Each side guard of a packing machine is a welded frame with a long member along its top and another along its bottom; this is that member. Four uprights of 50 x 50 mm tube meet it at 760 mm pitch, the first taken as datum and the last at 2,280 mm. The guard hangs from the machine at its two end uprights only. Frame and clear panes together weigh about 60 kg, shared by the two long members. It stands in a dry hall, and 120 are needed each year.

Square tube of the uprights' own size, 50 x 50 x 2 in S235, gives flush faces and simple square welds. It is sawn to length and needs no holes. At 2,330 mm it covers the outer uprights completely, so the frame's corners are flush too.

Half the guard's weight, about 300 N spread over 2,280 mm, gives 300 x 2.28 / 8 = 86 N m. The tube's section modulus is 5,660 mm³, so the stress is 15 MPa. Taken alone it would sag about 1.6 mm, and the uprights make the frame stiffer than that. A 2 mm wall is therefore enough, and still thick enough to weld easily. The finished frame is painted as one.

The model, in FreeCAD:

```python
"""Guard rail, along Y. Its origin is the middle of its length; the first upright is at y = -1140."""

import FreeCAD as App
import Part
from FreeCAD import Vector

GUARD_TUBE = (50, 50, 2)
GUARD_PITCH = 760
GUARD_BAYS = 3


def rounded_bar(across, high, radius, length):
    """Bar along Y, centred on the origin, with its long edges rounded."""
    bar = Part.makeBox(across, length, high, Vector(-across / 2, -length / 2, -high / 2))
    long_edges = [e for e in bar.Edges if abs(e.BoundBox.YLength - length) < 0.01]
    return bar.makeFillet(radius, long_edges)


def hollow(size, length):
    """EN 10219 hollow section."""
    across, high, wall = size
    outer = rounded_bar(across, high, 2 * wall, length)
    inner = rounded_bar(across - 2 * wall, high - 2 * wall, wall, length)
    return outer.cut(inner)


size = GUARD_TUBE
length = GUARD_BAYS * GUARD_PITCH + GUARD_TUBE[0]

result = hollow(size, length)
Part.show(result)
```
